The face rest of a massage table tilts by 6° either way and is clamped by hand. Design the fixed part of its hinge.

Measure from the middle of the hinge axis. An M10 stud runs along the axis and draws two yoke arms inward; their inner faces are 240 mm apart. Between each arm and your part lies a friction washer, 32 mm across and 1 mm thick, with a friction of 0.4. Two 16 mm rods, 88 mm to either side of the middle, join your part to the bed. Two 16 mm stop fingers point the opposite way at the same places. Both pairs are square to the axis.

A head may press with 80 N as far as 0.29 m from the axis, which makes 23 N m. The clamp should hold that without a tool. The rest is wiped with disinfectant. 100 a year.

Friction has to hold 23 N m, so the contact belongs as far out as possible. Each end face is recessed by 0.6 mm inside 25 mm, and only the rim from 25 to 30 mm bears on the washer. At a mean radius of 13.75 mm, two faces need 23 / (2 × 0.4 × 0.01375) = 2.1 kN from the stud, an easy load for M10. With the whole face bearing, the force would be about a quarter higher.

The barrel is a bar of 6061, 30 mm across and 238 mm long, which leaves room for both washers. It is turned and bored 10.5 mm for the stud.

Rods and fingers sit in four cross holes of 16 mm, 9 mm deep, and are welded in. The pockets locate them before welding and carry part of the load. The drill's point opens into the stud's bore, which the stud does not mind. The welded part is anodised against cleaning agents.

CAD program (CadQuery, mm):

```python
"""Cradle barrel."""

import cadquery as cq

BOTH = (-1, 1)
BARREL_D = 30
BARREL_Y = 119
ROD_D = 16
ROD_Y = 88
ROD_IN = 9
STUD_HOLE = 10.5
BARREL_RECESS = 25
RECESS_DEPTH = 0.6
EDGE = 0.3


def cradle_barrel_holes():
    """The pivot's axis is z, and x points away from the bed."""
    r = ROD_D / 2
    mouth = BARREL_D / 2
    drill = (
        cq.Workplane("XZ")
        .polyline([(mouth + 0.5, 0), (mouth + 0.5, r), (mouth - ROD_IN, r), (mouth - ROD_IN - 0.6 * r, 0)])
        .close()
        .revolve(360, (0, 0, 0), (1, 0, 0))
    )
    pair = [drill, drill.rotate((0, 0, 0), (0, 0, 1), 180)]
    return [d.translate((0, 0, s * ROD_Y)) for d in pair for s in BOTH]


result = (
    cq.Workplane("XY")
    .cylinder(2 * BARREL_Y, BARREL_D / 2)
    .faces("|Z")
    .edges()
    .chamfer(EDGE)
    .faces(">Z")
    .workplane()
    .hole(BARREL_RECESS, RECESS_DEPTH)
    .faces("<Z")
    .workplane()
    .hole(BARREL_RECESS, RECESS_DEPTH)
    .faces(">Z")
    .workplane()
    .hole(STUD_HOLE)
    .edges("%CIRCLE")
    .edges(cq.selectors.RadiusNthSelector(0))
    .chamfer(EDGE)
)

for hole in cradle_barrel_holes():
    result = result.cut(hole)
```
